Close the rear of a truck's control box with a removable panel that also carries the touch screen.

Datum: centre line, at the underside of the box's floor.
- Opening: 476 mm wide, from the floor's top at 1.9 mm. The sides are upright to 400 mm, then lean in by 27° to a roof at 495.
- Four threaded M6 tabs lie behind the panel at ±218 mm, heights 37 and 367. Their faces are 3 mm inside the box's rear edge, and the panel should end flush with that edge.
- Screen: 2.6 kg, centred at 232 mm. Its frame is 350 x 245 mm, with a body of 296 x 196 behind and M4 threads on 330 x 225.
- The computers inside give off about 60 W without a fan of their own; air must be able to enter low down.
- Mechanics take the panel off by hand. Dry indoor use, 200 a year.

A flat, laser-cut panel is enough here, since the tabs support it and the screen's frame stiffens its middle. Sheet of 3.04 mm S235 laid on the tabs comes flush with the rear edge.

It follows the opening with 1 mm of gap all round, so it drops in after painting without scraping. A window of 300 x 200 mm passes the screen's body with 2 mm on every side, and the frame hides the cut. Four 4.5 mm holes hold the screen, and four 6.6 mm holes meet the tabs.

Below the screen lie fifteen slots, each 50 x 5 mm, in three rows. They open about 3,700 mm² to the air, low in the box. At least 9 mm of sheet stays between them. The edges of rim, window and slots are broken by 0.4 mm, because mechanics take hold of the panel there.

The part in build123d (millimetres):

```python
"""Box door."""

from functools import cache
from math import radians, sin, tan
from build123d import *

T2 = 1.9
T3 = 3.04
EDGE_BREAK = 0.4  # on the cut edges that a hand meets
CLEAR = {3: 3.4, 4: 4.5, 5: 5.5, 6: 6.6, 8: 9, 10: 11, 12: 13.5, 16: 17.5}
TAB_HOLE = 20
BOX_HALF = 240
BOX_LOW = 1238
BOX_CHIN = 1213
BOX_SHOULDER = 1638
BOX_TOP = 1735
BOX_SLOPE = 27
BOX_RIDGE = BOX_HALF - (BOX_TOP - BOX_SHOULDER) * tan(radians(BOX_SLOPE))
BOX_TAB_ZS = (1275, 1605)
SCREEN_Z = 1470
SCREEN_SCREWS = (330, 225)
SCREEN_BODY = (296, 196, 35)
SIDES = (-1, 1)
CUT = Mode.SUBTRACT


def grid(dx, dy):
    """The corners of a screw pattern; two points if one side is 0."""
    return sorted({(i * dx / 2 + 0, j * dy / 2 + 0) for i in SIDES for j in SIDES})


def on(place, points, z=0):
    """The points as places on a face."""
    return [place * Pos(x, y, z) for x, y in points]


def outline(*corners):
    """A face through corners (x, y) or (x, y, radius)."""
    points, path = [Vector(*c[:2]) for c in corners], []
    for k, corner in enumerate(corners):
        p = points[k]
        if len(corner) > 2 and corner[2]:
            a, b = (points[k - 1] - p).normalized(), (points[(k + 1) % len(points)] - p).normalized()
            half = radians(a.get_angle(b)) / 2
            run = corner[2] / tan(half)
            path.append((p + a * run, p + (a + b).normalized() * (corner[2] / sin(half) - corner[2]), p + b * run))
        else:
            path.append((p, None, p))
    edges = []
    for (start, middle, end), following in zip(path, path[1:] + path[:1]):
        if middle is not None:
            edges.append(Edge.make_three_point_arc(start, middle, end))
        if (following[0] - end).length > 1e-6:
            edges.append(Edge.make_line(end, following[0]))
    face = Face(Wire(edges))
    return face if face.normal_at().Z > 0 else -face


def shifted(points, by):
    """An open line of points, moved sideways to its left."""
    ways = [(Vector(*b) - Vector(*a)).normalized() for a, b in zip(points, points[1:])]
    normals = [Vector(-w.Y, w.X) for w in (ways[0], *ways, ways[-1])]
    return [tuple(Vector(*p) + (a + b) * (by / (1 + a.dot(b))))[:2] for p, a, b in zip(points, normals, normals[1:])]


def edge_break(thickness):
    """Thin sheet keeps half of its thickness as a land."""
    return min(EDGE_BREAK, round(thickness / 4, 1))


def break_edges(sheet, thickness):
    """Chamfers the outline and the openings of a flat or folded sheet on both faces."""
    across = lambda edge: abs(edge.length - thickness) < 0.01
    cuts = sheet.faces().filter_by(lambda face: any(map(across, face.edges())))
    chamfer([edge for edge in cuts.edges() if not across(edge)], edge_break(thickness))


def drill(d, places, depth=None):
    """Plain holes: right through, or so deep from each place."""
    with Locations(*places):
        Hole(d / 2, depth)


BOX_SECTION = [(BOX_HALF, BOX_CHIN - BOX_LOW), (BOX_HALF, BOX_SHOULDER - BOX_LOW), (BOX_RIDGE, BOX_TOP - BOX_LOW)]
BOX_SECTION += [(-y, z) for y, z in BOX_SECTION[::-1]]
BOX_DOOR_SCREWS = [(s * (BOX_HALF - T2 - TAB_HOLE), z) for s in SIDES for z in BOX_TAB_ZS]


def box_wall(gap, low):
    """The room inside the hood, less a gap all round."""
    inside = shifted(BOX_SECTION, T2 + gap)
    return outline((inside[0][0], low), *[(*p, T3) for p in inside[1:-1]], (inside[-1][0], low))


@cache
def make_box_door():
    truck = Pos(0, -BOX_LOW)
    with BuildPart() as part:
        with BuildSketch():
            add(box_wall(1, T2 + 1))
            with Locations(truck * Pos(0, SCREEN_Z)):
                RectangleRounded(SCREEN_BODY[0] + 4, SCREEN_BODY[1] + 4, 3, mode=CUT)
            with Locations(*on(truck, [(x, BOX_TAB_ZS[0] + dz) for x in (-130, -65, 0, 65, 130) for dz in (0, 14, 28)])):
                SlotOverall(50, 5, mode=CUT)  # vents
        extrude(amount=T3)
        break_edges(part, T3)
        drill(CLEAR[6], on(truck, BOX_DOOR_SCREWS))
        drill(CLEAR[4], on(truck * Pos(0, SCREEN_Z), grid(*SCREEN_SCREWS)))
    return part.part


result = make_box_door()
```
